This piece joins the stator housing of an 80 mm servo motor to the brake housing, and carries the holding brake. Datum: motor axis and front joint face, z to the rear, y up.

- Both housings have 75 bores, at least 5.5 deep, and corner channels with walls 26.5 from the axis (root R5.5), which must stay open. The rear housing starts at z = 10.
- Rear housing: M4 threads at (22, 35) and its quarter turns, facing this piece.
- Four long M4 screws pass through at (35, 22) and its quarter turns into the front housing.
- Brake magnet: front face at z = 13, 68 across, with a 26 bore 2 deep and three M3 threads on a 60 circle at -90, 30 and 150 degrees. It passes on 4.0 N m.
- The winding and its insulation reach z = 7.7 within 69.2 diameter.
- A 20 shaft passes through, and a connector 11.5 x 4.6 centred at (3, 30.3).
- Joints: IP65. 10,000 a year.

The piece needs a spigot on each side, a web for the magnet and many holes. At 10,000 a year a die casting in A380 gives all that near size, and only the seats and joint faces are turned.

The spigots are 74.95 across and 5 long. Each has a groove that leaves 1.15 up to the housing's bore for a 1.5 O-ring, which is squeezed by 23 %. The web is 3.5 thick and ends at z = 13, so its front stays 1.8 clear of the winding's insulation. A 25.95 pilot, 1.5 high, centres the magnet. Three countersunk M3 screws hold it, each carrying 4000 / 30 / 3 = 44 N from the brake torque.

The screws into the rear housing go in from the front, and the stator housing then covers them. Their counterbores are therefore 5 deep, for heads 4 high. A curved window, 6.3 wide at its narrowest, lets the connector through.

The model, in build123d:

```python
"""Brake plate."""

import math
from build123d import *

SIDE = 80
CHANNEL = 26.5  # from the centre to the walls of the corner channels, which clear the mounting bolts
LOBE_R = 4.5
CHANNEL_R = 5.5
LOBE_HOLE = (22, 35)  # each of the eight lobes can take a screw
PLATE_L = 10
STOCK = 0.5  # on faces that are machined
DRAFT = 1.5
CORE_DRAFT = 3
PIN_DRAFT = 2
CAST_R = 1
LOBE_CORE = 6
HOLE_CORE = 4
SEAT_D = 75
SPIGOT_L, SPIGOT_BORE, SPIGOT_PLAY = 5, 70, 0.05
CORD_AT = 2.2
GROOVE_W = 2
GROOVE_DEEP = 1.15
LEAD_IN = 0.5
CLEAR = {2.5: 2.9, 3: 3.4, 4: 4.5}
HEAD_DEEP = 5
TIE_BORE = 7.4
PLATE_WEB_AT, PLATE_WEB = 9.5, 3.5
BRAKE_PILOT_D, BRAKE_PILOT_H = 26, 1.5
SHAFT_WAY = 23
WINDOW_AT, WINDOW_W, WINDOW_ARC = 30.8, 6.4, (74, 20)  # for the connector; the last pair is where the arc starts, and its span
BRAKE_CIRCLE, BRAKE_THREAD = 60, 3


def polar(radius, angle):
    return radius * math.cos(math.radians(angle)), radius * math.sin(math.radians(angle))


def turned(point, angle):
    c, s = polar(1, angle)
    return point[0] * c - point[1] * s, point[0] * s + point[1] * c


def lean(height, angle=CORE_DRAFT):
    return height * math.tan(math.radians(angle))


FRONT_SCREWS = [turned(LOBE_HOLE[::-1], 90 * k) for k in range(4)]  # the long screws into the front housing
OTHER_SCREWS = [turned(LOBE_HOLE, 90 * k) for k in range(4)]  # the screws into the rear housing
BRAKE_SCREWS = [polar(BRAKE_CIRCLE / 2, 120 * k - 90) for k in range(3)]
BODY_CORNERS = [(*turned((x, y), 90 * k), r) for k in range(4)
                for x, y, r in ((SIDE / 2, CHANNEL, LOBE_R), (CHANNEL, CHANNEL, CHANNEL_R), (CHANNEL, SIDE / 2, LOBE_R))]


def outline(corners, plane=Plane.XY):
    """A face through corners (x, y), or (x, y, radius) where they are rounded."""
    with BuildSketch(plane) as face:
        with BuildLine():
            Polyline(*[corner[:2] for corner in corners], close=True)
        make_face()
        for corner in corners:
            if len(corner) > 2:
                fillet(face.vertices().sort_by_distance((*corner[:2], 0))[0], corner[2])
    return face.sketch


def section(*corners):
    """Half a section through the axis, from (radius, z) corners."""
    return outline(corners, Plane.XZ)


def spigot_path(face, way, seat=SEAT_D):
    """A spigot with its O-ring groove, from the root to the tip."""
    r, root = (seat - SPIGOT_PLAY) / 2, seat / 2 - GROOVE_DEEP
    near, far = CORD_AT - GROOVE_W / 2, CORD_AT + GROOVE_W / 2
    steps = [(r, 0), (r, near), (root, near), (root, far), (r, far), (r, SPIGOT_L - LEAD_IN), (r - LEAD_IN, SPIGOT_L)]
    return [(radius, face + way * along) for radius, along in steps]


def spigot_cut(face, way, seat=SEAT_D):
    return section((SIDE, face), *spigot_path(face, way, seat), (SIDE, face + way * SPIGOT_L))


def core_pin(mouth, deep):
    """A cored hole, from z = 0 down."""
    with BuildPart() as pin:
        revolve(section((0, 0), (mouth / 2, 0), (mouth / 2 - lean(deep, PIN_DRAFT), -deep), (0, -deep)), Axis.Z)
    return pin.part


def on_face(points, z, way):
    return [Location(Plane((x, y, z), (1, 0, 0), (0, 0, way))) for x, y in points]


def brake_plate_casting():
    front, back, web = -SPIGOT_L, PLATE_L + SPIGOT_L, PLATE_WEB_AT + PLATE_WEB
    spigot, bore, pilot = SEAT_D / 2 + STOCK, SPIGOT_BORE / 2, BRAKE_PILOT_D / 2 + STOCK
    with BuildPart() as plate:
        extrude(outline(BODY_CORNERS, Plane.XY.offset(PLATE_L + STOCK)), amount=PLATE_L + 2 * STOCK, dir=(0, 0, -1), taper=DRAFT)
        revolve(section((0, front), (spigot, front), (spigot + lean(SPIGOT_L), 0), (spigot + lean(SPIGOT_L), PLATE_L), (spigot, back), (0, back)), Axis.Z)
        revolve(section((0, front), (bore, front), (bore - lean(PLATE_WEB_AT - front, DRAFT), PLATE_WEB_AT, CAST_R), (SHAFT_WAY / 2 + lean(PLATE_WEB), PLATE_WEB_AT),
                        (SHAFT_WAY / 2, web + STOCK), (SHAFT_WAY / 2 + lean(BRAKE_PILOT_H), web + BRAKE_PILOT_H), (pilot, web + BRAKE_PILOT_H),
                        (pilot + lean(BRAKE_PILOT_H), web + STOCK, CAST_R / 2), (bore - STOCK - lean(back - web), web + STOCK, CAST_R),
                        (bore - STOCK, back), (0, back)), Axis.Z, mode=Mode.SUBTRACT)
        with BuildSketch(Plane.XY.offset(PLATE_WEB_AT - CAST_R)):
            SlotArc(CenterArc((0, 0), WINDOW_AT, *WINDOW_ARC, mode=Mode.PRIVATE), WINDOW_W + 2 * lean(PLATE_WEB))
        extrude(amount=PLATE_WEB + STOCK + CAST_R, dir=(0, 0, 1), taper=CORE_DRAFT, mode=Mode.SUBTRACT)
        # pockets for the plate's screws, open to the corner channels
        with BuildSketch(Plane.XY.offset(-STOCK)):
            with PolarLocations(0, 4):
                with Locations((LOBE_HOLE[0] + LOBE_CORE / 2, LOBE_HOLE[1])):
                    SlotCenterToCenter(LOBE_CORE, LOBE_CORE)
        extrude(amount=HEAD_DEEP + STOCK, taper=PIN_DRAFT, mode=Mode.SUBTRACT)
        with Locations(*on_face(FRONT_SCREWS + OTHER_SCREWS, -STOCK, -1)):
            add(core_pin(HOLE_CORE, PLATE_L + 2 * STOCK), mode=Mode.SUBTRACT)
    return plate.part


def countersink(size, deep):
    """A clearance hole for an ISO 10642 head, from z = 0 down."""
    head, hole = 1.12 * size, CLEAR[size] / 2
    with BuildPart() as sink:
        revolve(section((0, 0), (head, 0), (hole, hole - head), (hole, -deep), (0, -deep)), Axis.Z)
    return sink.part


web, pilot = PLATE_WEB_AT + PLATE_WEB, (BRAKE_PILOT_D - SPIGOT_PLAY) / 2
with BuildPart() as plate:
    add(brake_plate_casting())
    revolve(spigot_cut(0, -1), Axis.Z, mode=Mode.SUBTRACT)
    revolve(spigot_cut(PLATE_L, 1), Axis.Z, mode=Mode.SUBTRACT)
    revolve(section((pilot, web), (SPIGOT_BORE / 2, web), (SPIGOT_BORE / 2, PLATE_L + SPIGOT_L), (pilot - LEAD_IN, PLATE_L + SPIGOT_L),
                    (pilot - LEAD_IN, web + BRAKE_PILOT_H), (pilot, web + BRAKE_PILOT_H - LEAD_IN)), Axis.Z, mode=Mode.SUBTRACT)
    with Locations(*FRONT_SCREWS):
        Hole(CLEAR[4] / 2)
    with Locations(*on_face(OTHER_SCREWS, 0, -1)):
        CounterBoreHole(CLEAR[4] / 2, TIE_BORE / 2, HEAD_DEEP)
    with Locations(*on_face(BRAKE_SCREWS, PLATE_WEB_AT, -1)):
        add(countersink(BRAKE_THREAD, PLATE_WEB), mode=Mode.SUBTRACT)

result = plate.part
```
